Operators steer a hanging pane of glass, and carry the empty 22 kg lifter, by two of these; we need 600 a year.

Each spans two parallel steel beams of 38 mm square tube, whose centre lines are 256 mm apart, and is welded to their front faces. Datum: midway between the beams, level with those faces. A 10 mm hole in each beam opens at y = ±128 under the handle's ends. The beams store air at -78 kPa, so the handle must close these holes airtight or share the vacuum.

Nothing may stand more than 118 mm in front of the faces. A gloved hand must fit behind the grip anywhere between the beams. Design for a 300 N pull at the middle.

Round steel tube with two bends gives a grip and both feet in one piece, and it welds to the beams without brackets. A 20 mm diameter suits a gloved hand.

The centre line rises 60 mm, so 50 mm stays between grip and beam, part of which the soft hose coils take, and the front lies 70 mm from the faces, well inside the 118 mm. Bends of 30 mm radius, one and a half diameters, leave 196 mm of straight grip.

With 2.5 mm of wall, 300 N at the middle of a 256 mm span gives at most 19.2 N·m, or 36 MPa. S235 is ample.

The tube's 15 mm bore sits around each 10 mm hole. The handle therefore shares the vacuum and adds a little to the reserve, and one weld round each foot seals it.

CAD program (CadQuery, mm):

```python
"""Handle."""

import cadquery as cq

BEAM_Y = 128
HANDLE_D = 20
HANDLE_RISE = 60
HANDLE_R = 30
HANDLE_WALL = 2.5

path = (
    cq.Workplane("YZ")
    .moveTo(-BEAM_Y, 0)
    .lineTo(-BEAM_Y, HANDLE_RISE - HANDLE_R)
    .tangentArcPoint((-BEAM_Y + HANDLE_R, HANDLE_RISE), relative=False)
    .lineTo(BEAM_Y - HANDLE_R, HANDLE_RISE)
    .tangentArcPoint((BEAM_Y, HANDLE_RISE - HANDLE_R), relative=False)
    .lineTo(BEAM_Y, 0)
)

handle = (
    cq.Workplane("XY", origin=(0, -BEAM_Y, 0))
    .circle(HANDLE_D / 2)
    .circle(HANDLE_D / 2 - HANDLE_WALL)
    .sweep(path)
)

result = handle
```
